- Sits between the two hub plates of a folding two-blade propeller, and stops the blades' fold.
- Datum: rotor axis, with the blade pivots at y = +28 and -28.
- Each blade root is 6 mm thick with a 1 mm washer on each face. It is 22 mm wide and ends in an 11 mm radius about its pivot.
- Blades swing 92.5° each way from straight out, and must stop there.
- Four M4 screws on a 23 mm circle, at 45° to the pivots' line, clamp plates and spacer to the motor.
- A 9.95 mm shaft pilot passes the middle.
- Peak torque 4.5 N m, 3,500 rpm; knocks from hands when folding.
- Outdoor use, 4,000 a year.

Thickness matters most: it sets how hard the plates grip the blades. Root and washers add up to 8 mm, so the spacer is 8 mm. It is cut by laser from 10 mm 6061-T6 plate and then faced, because rolled plate isn't flat or exact enough. The screw holes are drilled in the same set-up.

The outline is the fold stop. At 92.5° a root's flank leans 2.5° and meets the spacer's end 12 mm to the side of the axis, just where the 2 mm corner begins. That makes the block 32.9 mm long and 28 mm wide. With the blades straight out, the roots' round ends clear it by about 0.5 mm, so they turn freely between the stops.

The middle hole is 10.2 mm, looser than the pilot, since the hub plates do the centring. The screws pass through 4.5 mm holes.

CAD program (FreeCAD, mm):

```python
"""Hub spacer."""

import math
import FreeCAD as App
import Part
from FreeCAD import Vector

M4_CLEAR = 4.5
HUB_PILOT, HUB_SCREW_R = 10, 11.5  # four M4 on a 23 mm circle
HUB_GAP = 8
PIVOT_R = 28
ROOT_W = 22
BLADE_FOLD, BLADE_STOP_Y = 92.5, 14


def tan(degrees):
    return math.tan(math.radians(degrees))


def polar(r, degrees, about=(0, 0)):
    return about[0] + r * math.cos(math.radians(degrees)), about[1] + r * math.sin(math.radians(degrees))


HUB_SCREWS = [Vector(*polar(HUB_SCREW_R, 45 + 90 * k), 0) for k in range(4)]
SPACER_HALF = PIVOT_R - ROOT_W / 2 / math.cos(math.radians(BLADE_FOLD - 90)) - (BLADE_STOP_Y - 2) * tan(BLADE_FOLD - 90)

spacer = Part.makeBox(2 * BLADE_STOP_Y, 2 * SPACER_HALF, HUB_GAP, Vector(-BLADE_STOP_Y, -SPACER_HALF, 0))
spacer = spacer.makeFillet(2, [e for e in spacer.Edges if abs(e.Length - HUB_GAP) < 1e-6])
holes = [Part.makeCylinder(HUB_PILOT / 2 + 0.1, HUB_GAP + 2, Vector(0, 0, -1))]
for p in HUB_SCREWS:
    holes.append(Part.makeCylinder(M4_CLEAR / 2, HUB_GAP + 2, p - Vector(0, 0, 1)))
spacer = spacer.cut(holes)

result = spacer
Part.show(result)
```
